Under the deck of a reagent dispenser, leaks must be caught before they reach a circuit board, and led out below. In mm from the deck's centre, y to the rear; z = 0 is the top edge of the board's bracket, which carries this part along x = 65 to 67.
- Leaks fall from deck slots at (74, -53) and around (47, -68), and from hose joints at (68, 6) and (68, 18).
- PVC drain pipes, 8 outside and 6 inside, come up at (74, ±35).
- Hoses sag to z = 4.5 under the joints. A spring and its anchor hang down to z = 12.6.
- The lift passes at x up to 44, from y = 15 to 96. The side wall is at x = 82; beyond y = ±63, posts start at x = 72.
- At worst a 5.5 ml vial empties: water, ethanol or dilute bleach.
- 300 a year.

This is a shallow dish with an awkward outline, wetted by bleach and sitting over live electronics. PVC resists the bleach, insulates, and can be glued to the PVC pipes. At 300 a year I mill it from 10 mm plate instead of paying for a mould.

The outline takes in all four leaks and steps around the lift and posts. It keeps 1 mm from the lift at x = 45, and 1 mm from the posts at x = 71.

The floor is 3.5 mm thick, so its top lies 1 mm below the sagging hoses. From below, each pipe enters a seat 8.1 mm wide and 2.5 deep. The remaining 1 mm is a lip with a 6 mm hole, so the pipe's end makes no step in the flow.

Walls 1.5 mm thick rise 6.5 mm above the floor. Over about 50 cm² that holds some 30 ml, several vials, even if both drains block. The inside corners have at least 3.3 mm radius, for a 6 mm cutter.

The model, in FreeCAD:

```python
"""Drip tray."""

import math

import FreeCAD as App
import Part
from FreeCAD import Vector

SIDES = (-1, 1)
TRAY = [(45, 92), (45, -48), (40, -60), (40, -77), (71, -77), (71, -62), (81, -62), (81, 62), (71, 62), (71, 92)]
TRAY_H = 10
TRAY_FLOOR = 3.5
TRAY_WALL = 1.5
DRAINS = [(74, side * 35) for side in SIDES]
PIPE_D = 8
PIPE_WALL = 1
PIPE_SEAT = (8.1, 2.5)


def rounded_face(points, radius):
    """Face in the XY plane with all corners of the polygon rounded."""
    corners = [Vector(x, y, 0) for x, y in points]
    arcs = []
    for i, corner in enumerate(corners):
        back = (corners[i - 1] - corner).normalize()
        ahead = (corners[(i + 1) % len(corners)] - corner).normalize()
        half = back.getAngle(ahead) / 2
        reach = radius / math.tan(half)
        middle = corner + (back + ahead).normalize() * (radius / math.sin(half) - radius)
        arcs.append((corner + back * reach, middle, corner + ahead * reach))
    edges = []
    for i, (start, middle, end) in enumerate(arcs):
        edges.append(Part.Arc(start, middle, end).toShape())
        edges.append(Part.LineSegment(end, arcs[(i + 1) % len(arcs)][0]).toShape())
    return Part.Face(Part.Wire(edges))


def bore(d, depth):
    return [Part.makeCylinder(d / 2, depth, Vector(x, y, 0)) for x, y in DRAINS]


plan = rounded_face(TRAY, 4.8)
tray = plan.extrude(Vector(0, 0, TRAY_H))
pocket = plan.makeOffset2D(-TRAY_WALL).extrude(Vector(0, 0, TRAY_H))
tray = tray.cut(pocket.translated(Vector(0, 0, TRAY_FLOOR)))
for hole in bore(*PIPE_SEAT) + bore(PIPE_D - 2 * PIPE_WALL, TRAY_FLOOR):
    tray = tray.cut(hole)

result = tray
Part.show(result)
```
